Design the end closure for a vacuum gripper's hollow bar.

- The bar's end is 122 x 52 mm. It has four M4 threads, 11 mm deep, at ±54 and ±16 mm from the centre of the face.
- A rubber sheet lies between, 0.85 mm thick when fitted.
- Inside there is a vacuum of 0.75 bar.
- The gripper works among cartons and people, and the ends are what bumps into things first. Nothing may stick out to catch cardboard or a sleeve.
- It is taken off for cleaning and must survive that many times.
- Outward from the bar there are 25 mm of room.
- Dry, dusty hall.
- 800 a year, four on each gripper.

The vacuum presses the cover on with up to 122 x 52 x 0.075 = 476 N, so the screws mainly keep it in place and the cover has to be flat and stiff. I mill it from acetal plate. It cuts cleanly, is kinder than metal to whatever it bumps into, and doesn't mark cartons. At 800 a year such a simple block needs no mould.

It has the bar's width and height, 122 x 52 mm, with 3 mm corners, and is 16 mm thick. The four 4.5 mm holes are counterbored to 8 mm, 5 mm deep, so the 4 mm high heads of M4 cap screws lie below the surface and catch nothing. That leaves 11 mm of acetal under each head. With the rubber, a 20 mm screw then has 8 mm in the bar's thread, two diameters, and doesn't bottom.

The 3 mm corners round only the outline, and alone would leave a square edge round the outer face, which meets a hand or a carton first. So that edge has a 2 mm radius all round. The counterbores end 3 mm from the sides, so 1 mm of flat face remains beside them.

The part in OpenSCAD (millimetres):

```openscad
// Bar cover. z = 0 lies on the gasket.

$fn = 96;

BAR_W = 122;
BAR_H = 52;
BAR_PORTS = [for (y = [-1, 1], z = [10, BAR_H - 10]) [y * 54, z]]; // screw ports at the ends
END_T = 16;
END_R = 3;
END_SINK = 5;
END_BORE = 8;
END_EDGE = 2; // radius round the outer face
CLEAR_4 = 4.5; // clearance hole for M4
eps = 0.01;

module holes(places, d, depth) {
    for (p = places)
        translate([p[0], p[1], p[2] - depth])
            cylinder(d = d, h = depth + eps);
}

// round post with its top edge rounded
module post(r, h, edge) {
    rotate_extrude()
        polygon(concat(
            [[0, 0], [r, 0]],
            [for (a = [0 : 360 / $fn : 90])
                [r - edge + edge * cos(a), h - edge + edge * sin(a)]],
            [[0, h]]
        ));
}

module slab(w, h, r, t, edge) {
    hull()
        for (x = [-1, 1], y = [-1, 1])
            translate([x * (w / 2 - r), y * (h / 2 - r), 0])
                post(r, t, edge);
}

screws = [for (p = BAR_PORTS) [p[0], p[1] - BAR_H / 2, END_T]];

difference() {
    slab(BAR_W, BAR_H, END_R, END_T, END_EDGE);
    holes(screws, CLEAR_4, END_T + eps);
    holes(screws, END_BORE, END_SINK);
}
```
